An electric motor pushes a small aircraft from the tail. It bolts on from its front, where nobody can reach once it sits against the plywood bulkhead. An adapter between them must let the motor be fitted and removed from behind.

All radii are from the shaft's axis.

- Motor: 42 mm in diameter, four M3 threads at radius 12.5, 90° apart. The shaft's end, with a 9 mm clip on it, stands 2 mm proud of its base.
- Bulkhead: four M3 nuts at radius 25, 90° apart, and two opposite 3 mm dowels at radius 19 in line with two of them, standing out 2.5 mm.
- Cooling air comes through the bulkhead by four 14 mm holes at radius 19, midway between the nuts.
- The adapter sits in a round opening of 61 mm.
- Torque up to 1.0 N m; the thrust presses the motor toward the bulkhead.
- 2,000 a year, without press tools.

The screws into the bulkhead must pass outside the 42 mm motor, while the motor's own screws go in from the hidden side. A flat cross does both: arms reach out to radius 25, where a 6 mm washer still clears the motor by 1 mm.

I cut it by laser from 3 mm 6061-T6, which needs no tool. The motor's four holes are then drilled and countersunk in a jig on the bulkhead side, so the heads lie flush and the plate seats flat.

Torque asks little: 1.0 N m over four screws at 25 mm is 10 N each. The arms are 9 mm wide with round ends, 59 mm over all, inside the 61 mm opening. Being a cross and not a disc, the plate leaves the four air holes open. Its 12 mm centre hole clears the shaft's clip. The dowel holes are 3.3 mm, and the plate is thicker than the dowels stand out.

The model, in build123d:

```python
"""Cross plate."""

from build123d import *

PILOT_PIN = (3, 8)
PILOT_PIN_R = 19
VENT_MIDDLE_D = 12
MOUNT_R, MOTOR_HOLE_R, CROSS_THICK, CROSS_ARM, CROSS_HUB_D = 25, 12.5, 3, 9, 24  # motor base: 4 x M3 on 25

with BuildPart() as cross:
    with BuildSketch():
        Circle(CROSS_HUB_D / 2)
        for angle in (45, -45):
            SlotCenterToCenter(2 * MOUNT_R, CROSS_ARM, rotation=angle)
        Circle(VENT_MIDDLE_D / 2, mode=Mode.SUBTRACT)
    extrude(amount=CROSS_THICK)
    with PolarLocations(MOUNT_R, 4, 45):
        Hole(1.7)
    with PolarLocations(PILOT_PIN_R, 2, 45):
        Hole((PILOT_PIN[0] + 0.3) / 2)
    with Locations(Plane.XY.reverse()), PolarLocations(MOTOR_HOLE_R, 4, 45):
        CounterSinkHole(1.7, 3.36, counter_sink_angle=90)

result = cross.part
```
